A dry-cutting saw spindle runs at 2520 rpm in three 6206 bearings (62 x 16 mm), and this body holds them in line; 60 are made a year. In mm from its blade end, two located bearings with an 8 wide ring between them fill 2 to 42, the third floats at 312 to 328 with a 3 high, 200 N wave spring on its inner side, and 54 diameter grease discs turn at 57 to 60 and 294 to 297. End caps of 83 diameter sit 336 apart, each with four M5 screws on a 72.5 circle and spigots 2.3 and 7.2 deep, the first clamping the located pair; grease nipples enter at 22 and 302, saddles hollowed to 83 carry the body at 44 and 322, a hood's support sits at 40, and belts pulling 650 N at 374 put 770 N on the floating bearing.

Three bearings must share one axis in a body that is welded to its saddles. I use thick S235 tube, which welds well, and cut the bore, seats and holes in one setting after welding and stress relief, because welding would pull finished seats out of line.

The blade-end seat is 62 mm across and 42 deep. Bearings and ring take 40 and the cap's spigot 2.3, so the cap stands 0.3 mm off and clamps the outer rings. The far seat is 27 deep: 3 for the spring, 16 for the bearing and 8 for the cap's spigot with 0.8 to spare, so that bearing can float.

Between them the bore is 55 mm. It leaves 0.5 mm round the grease discs and a 3.5 mm shoulder at each seat. With 83 mm outside, the wall is 10.5 mm at the seats, and the M5 threads have 2.75 mm of steel on either side.

The part in FreeCAD (millimetres):

```python
"""Spindle housing."""

import FreeCAD as App
import Part
from FreeCAD import Vector
from math import cos, radians, sin

HOUSING_X, HOUSING_L, HOUSING_D, HOUSING_BORE = 140, 336, 83, 55
HOUSING_END = HOUSING_X + HOUSING_L
BEARING_D = 62
BEARING_W = 16
WAVE_H = 3
CAP_SPIGOT = 2.3
CAP_GAP = 0.3
CAP_CIRCLE = 72.5
CAP_THREAD = 10
NOSE_BEARING_X = HOUSING_X + round(CAP_SPIGOT - CAP_GAP)  # the nose cap stands off the housing, so that it clamps the outer rings
RING_X, RING_W = NOSE_BEARING_X + BEARING_W, 8  # two distance rings, ground as a pair, part the nose bearings
BEARINGS_X = (NOSE_BEARING_X, RING_X + RING_W, 452)
BAFFLE_X = BEARINGS_X[1] + BEARING_W
NIPPLES_X, NIPPLE_SEAT = (RING_X + RING_W / 2, BEARINGS_X[2] - 10), (12, 1)  # between the nose bearings, and beside the tail bearing
NOSE_BORE_L, TAIL_BORE_L = BAFFLE_X - HOUSING_X, HOUSING_END - BEARINGS_X[2] + WAVE_H  # the tail bearing floats against a wave spring
PITCH = {4: 0.7, 5: 0.8, 6: 1, 8: 1.25, 10: 1.5, 12: 1.75, 16: 2}


def polar(radius, angle):
    return radius * cos(radians(angle)), radius * sin(radians(angle))


def turn(profile):
    """Revolves corners (diameter, z) about Z."""
    points = [Vector(d / 2, 0, z) for d, z in profile]
    face = Part.Face(Part.makePolygon(points + points[:1]))
    return face.revolve(Vector(0, 0, 0), Vector(0, 0, 1), 360)


def tapped(places, d, depth, way=Vector(0, 0, -1)):
    """Blind tapped holes, drilled at least three pitches deeper than the thread."""
    core = d - PITCH[d]
    floor = depth + 3 * PITCH[d]
    hole = turn([(0, 0), (d, 0), (d, depth), (core, depth), (core, floor), (0, floor + 0.3 * core)])
    turned = App.Rotation(Vector(0, 0, 1), way)
    return [hole.transformed(App.Placement(place, turned).toMatrix()) for place in places]


def cap_holes(z=0.0):
    return [Vector(*polar(CAP_CIRCLE / 2, angle), z) for angle in range(45, 360, 90)]


def make_spindle_housing():
    nose, tail = NOSE_BORE_L, HOUSING_L - TAIL_BORE_L
    piece = turn([(BEARING_D + 1, 0), (HOUSING_D, 0), (HOUSING_D, HOUSING_L), (BEARING_D + 1, HOUSING_L), (BEARING_D, HOUSING_L - 0.5), (BEARING_D, tail),
                  (HOUSING_BORE, tail), (HOUSING_BORE, nose), (BEARING_D, nose), (BEARING_D, 0.5)])
    holes = tapped(cap_holes(), 5, CAP_THREAD, Vector(0, 0, 1))
    holes += tapped(cap_holes(HOUSING_L), 5, CAP_THREAD)
    # Spot-faced M6 ports for the grease nipples
    seat_d, seat_depth = NIPPLE_SEAT
    for x in NIPPLES_X:
        mouth = Vector(HOUSING_D / 2, 0, x - HOUSING_X)
        holes.append(Part.makeCylinder(3, HOUSING_D / 4, mouth, Vector(-1, 0, 0)))
        holes.append(Part.makeCylinder(seat_d / 2, seat_depth + 1, mouth - Vector(seat_depth, 0, 0), Vector(1, 0, 0)))
    for hole in holes:
        piece = piece.cut(hole)
    return piece


result = make_spindle_housing()
Part.show(result)
```
